This part ends a spraying drone's arm: it carries the propeller motor and houses the controller. Datum: rotor axis at arm-axis height, z up, arm toward −x.

- Arm: 41.275 mm tube, 0.7 mm wall, ending at x = −76, cross-drilled 4.2 mm along y at x = −103.
- Stator: 30 mm bore, 10 mm high, resting at z = 54.
- Two bearings, 12 × 24 × 6 mm, lower faces at z = 39 and 58.
- Spinning bell: from z = 48 up, 52 mm radius.
- Controller: 87 mm ring board, top face at z = 42.5, M3 holes at 39 mm radius (60°, 180°, 300°). A heat pad above it needs a 3 mm gap. Three motor leads rise at x = 26.5.
- Cover from below: M3 screws at 47.4 mm radius (0°, 120°, 240°), seat z = −17, O-ring sealing in a 110 mm mouth.

Thrust 90 N, torque 2.9 N·m. Hosed daily. 900 a year.

Drum, bearing post and arm socket in one piece suit die casting, and 900 a year justify the tool. A380 also spreads the controller's heat. A core forms the inside from below, and one slide forms the socket.

Drum and deck are 1.5 mm thick. The deck's top is at z = 47, 1 mm under the bell, and its underside at 45.5 leaves the pad its 3 mm. A slot lets the motor leads through. Left open, this 18 × 6 mm slot and the controller's three screw holes, which break through the deck, would let the hose wet the controller. So the slot is potted round the leads with polyurethane, poured from above before the bell goes on, with tape under the slot until it cures. The three screws are set in sealant, fresh each time the controller comes off.

Only the fits, threads and screw seats are machined. The post is milled to 30 mm with a shoulder at z = 54, and bored to 23.985 mm for the bearings. A 1 mm lip above them takes the thrust, and a groove below takes a retaining ring.

The socket is bored to 41.4 mm and grips 66 mm of tube with adhesive; thrust puts 90 N × 0.109 m = 9.8 N·m on its middle. Its wall is only 1.8 mm, so cheeks at the sides give the two M4 cross screws 4.3 mm of thread.

CAD program (build123d, mm):

```python
"""Motor mount."""

import math
from functools import cache
from build123d import *

ROTOR_R = 700
BOOM_TO = 624
BOOM_SEAT = 41.4
BAND_R, DRUM_R, MOUTH_R, MOUTH_Z, POD_DECK_Z, CAST_WALL = 57, 52.5, 55.1, -22, 47, 1.5
SOCKET_D, SOCKET_END, SOCKET_FLOOR, SOCKET_SCREW_X = 45, -142, BOOM_TO - ROTOR_R, -103
CHEEK_Y, CHEEK_H, CHEEK_END, SPOT_FACE = 25.5, 20, -130, (11, 0.5)
POST_D = 30
POST_TOP = 65
STATOR_Z = 54
BEARING_D = 24
BEARING_W = 6
BEARING_ZS = (39, 58)
LIP_D = 20
BEARING_SEAT, POST_END = BEARING_D - 0.015, 35.8  # N7, for bearings with C3 play
RETAINER_GROOVE = (25.2, 1.3)
COVER_BOSSES = [(47.4, a) for a in (0, 120, 240)]
COVER_SEAT_Z = -17
ESC_BOSSES = [(39, a) for a in (60, 180, 300)]  # their holes break through the deck: set the screws in sealant
ESC_Z = 42.5
PHASE_SLOT = (18, 6)  # potted round the motor leads
PHASE_PADS = (26.5, 6, 2.4)


def half_section(points):
    """A section to revolve about z: points are (radius, z), or (radius, z, arc radius) where an arc leads to them."""
    with BuildSketch(Plane.XZ) as section:
        with BuildLine():
            for a, b in zip(points, points[1:] + points[:1]):
                if len(b) > 2:
                    RadiusArc(a[:2], b[:2], -b[2])
                else:
                    Line(a[:2], b[:2])
        make_face()
    return section.sketch


def on_axis(profile, bore=0):
    """A turned outside, closed along the axis or along a bore."""
    return half_section([(bore / 2, profile[0][1]), *profile, (bore / 2, profile[-1][1])])


def rounded_outline(corners, plane=Plane.XY):
    """A polygon of (u, v) or (u, v, corner radius)."""
    with BuildSketch(plane) as outline:
        Polygon(*[c[:2] for c in corners], align=None)
        for u, v, radius in [c for c in corners if len(c) > 2 and c[2]]:
            fillet(outline.vertices().sort_by_distance((u, v, 0))[0], radius)
    return outline.sketch


def polar(radius, angle):
    return radius * math.cos(math.radians(angle)), radius * math.sin(math.radians(angle))


UP = (Align.CENTER, Align.CENTER, Align.MIN)
DOWN = (Align.CENTER, Align.CENTER, Align.MAX)


def pod_room():
    """The inside of the motor mount, as the die's core forms it."""
    under = POD_DECK_Z - CAST_WALL
    with BuildPart() as room:
        revolve(on_axis([(MOUTH_R, MOUTH_Z), (MOUTH_R - 0.55, 4), (DRUM_R - CAST_WALL, 6.8), (DRUM_R - CAST_WALL - 0.8, under - 1.5), (DRUM_R - CAST_WALL - 2.3, under, 1.5)]), Axis.Z)
        revolve(half_section([(0, POST_END), (14.7, POST_END), (15.2, under - 1), (16.2, under), (0, under)]), Axis.Z, mode=Mode.SUBTRACT)
        for radius, angle in COVER_BOSSES:
            with BuildSketch(Plane.XY.offset(COVER_SEAT_Z)):
                with Locations(Pos(polar(radius + 3.2, angle)) * Rot(0, 0, angle)):
                    SlotOverall(12, 5.6)
            extrude(amount=under - COVER_SEAT_Z, taper=-0.8, mode=Mode.SUBTRACT)
        with Locations(*[(*polar(*boss), ESC_Z) for boss in ESC_BOSSES]):
            Cone(3.5, 4, under - ESC_Z, align=UP, mode=Mode.SUBTRACT)
        revolve(on_axis([(11.65, POST_END), (11.05, POST_TOP - 2), (9.5, POST_TOP - 2), (9.3, POST_TOP + 0.4)]), Axis.Z)
        with BuildSketch(Plane.XY.offset(POD_DECK_Z)):
            with Locations((PHASE_PADS[0], 0)):
                SlotOverall(*PHASE_SLOT, rotation=90)
        extrude(amount=-CAST_WALL, taper=-5)
    return room.part


def socket_room():
    """The arm socket and the cable way behind it, as the die's slide forms them."""
    with BuildPart() as room:
        revolve(on_axis([(BOOM_SEAT / 2 - 0.3, SOCKET_END), (BOOM_SEAT / 2 - 1.2, SOCKET_FLOOR - 0.4)]).rotate(Axis.Y, 90), Axis.X)
        with BuildSketch(Plane.YZ.offset(SOCKET_FLOOR - 0.4)):
            SlotOverall(38.4, 33)
        extrude(amount=32, taper=2)
    return room.part


@cache
def mount_casting():
    with BuildPart() as mount:
        revolve(on_axis([(BAND_R - 0.45, MOUTH_Z), (BAND_R, 0), (BAND_R - 0.15, 5), (DRUM_R, 8.2), (DRUM_R - 0.8, POD_DECK_Z - 0.6), (DRUM_R - 1.4, POD_DECK_Z),
                         (17.6, POD_DECK_Z), (16.6, POD_DECK_Z + 1), (16.3, STATOR_Z + 0.3), (15.6, STATOR_Z + 0.3), (15.3, POST_TOP + 0.4)]), Axis.Z)
        revolve(on_axis([(SOCKET_D / 2, SOCKET_END), (SOCKET_D / 2, SOCKET_FLOOR + 1.5), (18, SOCKET_FLOOR + 4)]).rotate(Axis.Y, 90), Axis.X)
        with BuildSketch(Plane.YZ.offset(SOCKET_FLOOR)):
            SlotOverall(43, 37)
        extrude(amount=32)
        cheeks = rounded_outline([(-44, CHEEK_Y), (CHEEK_END + 3, CHEEK_Y, 3), (CHEEK_END, 18), (CHEEK_END, -18), (CHEEK_END + 3, -CHEEK_Y, 3), (-44, -CHEEK_Y)])
        extrude(cheeks, CHEEK_H / 2, both=True, taper=3)
        with BuildSketch(Plane.XY.offset(SOCKET_D / 2 - 2)):
            with Locations((SOCKET_SCREW_X, 0)):
                RectangleRounded(52, 14, 3)
        extrude(amount=2.4, taper=5)
        add(pod_room(), mode=Mode.SUBTRACT)
        add(socket_room(), mode=Mode.SUBTRACT)
    return mount.part


with BuildPart() as mount:
    add(mount_casting())
    revolve(half_section([(POST_D / 2, STATOR_Z), (20, STATOR_Z), (20, POST_TOP + 1), (0, POST_TOP + 1), (0, POST_TOP), (POST_D / 2 - 0.4, POST_TOP), (POST_D / 2, POST_TOP - 0.4)]), Axis.Z, mode=Mode.SUBTRACT)
    revolve(on_axis([(BEARING_SEAT / 2 + 0.4, POST_END), (BEARING_SEAT / 2, POST_END + 0.4), (BEARING_SEAT / 2, BEARING_ZS[1] + BEARING_W),
                     (LIP_D / 2, BEARING_ZS[1] + BEARING_W), (LIP_D / 2, POST_TOP)]), Axis.Z, mode=Mode.SUBTRACT)
    with Locations((0, 0, BEARING_ZS[0])):
        Cylinder(RETAINER_GROOVE[0] / 2, RETAINER_GROOVE[1], align=DOWN, mode=Mode.SUBTRACT)
    revolve(on_axis([(BOOM_SEAT / 2 + 0.4, SOCKET_END), (BOOM_SEAT / 2, SOCKET_END + 0.4), (BOOM_SEAT / 2, SOCKET_FLOOR)]).rotate(Axis.Y, 90), Axis.X, mode=Mode.SUBTRACT)
    with Locations(*[(*polar(*boss), COVER_SEAT_Z) for boss in COVER_BOSSES]):
        Hole(1.5, 8)
        Hole(1.25, 10)
    with Locations(*[(*polar(*boss), ESC_Z) for boss in ESC_BOSSES]):
        Hole(1.5, 8)
    with Locations((SOCKET_SCREW_X, 0, 0)):
        Cylinder(2, 60, rotation=(90, 0, 0), mode=Mode.SUBTRACT)
        with Locations((0, CHEEK_Y, 0), (0, -CHEEK_Y, 0)):
            Cylinder(SPOT_FACE[0] / 2, 2 * SPOT_FACE[1], rotation=(90, 0, 0), mode=Mode.SUBTRACT)

result = mount.part
```
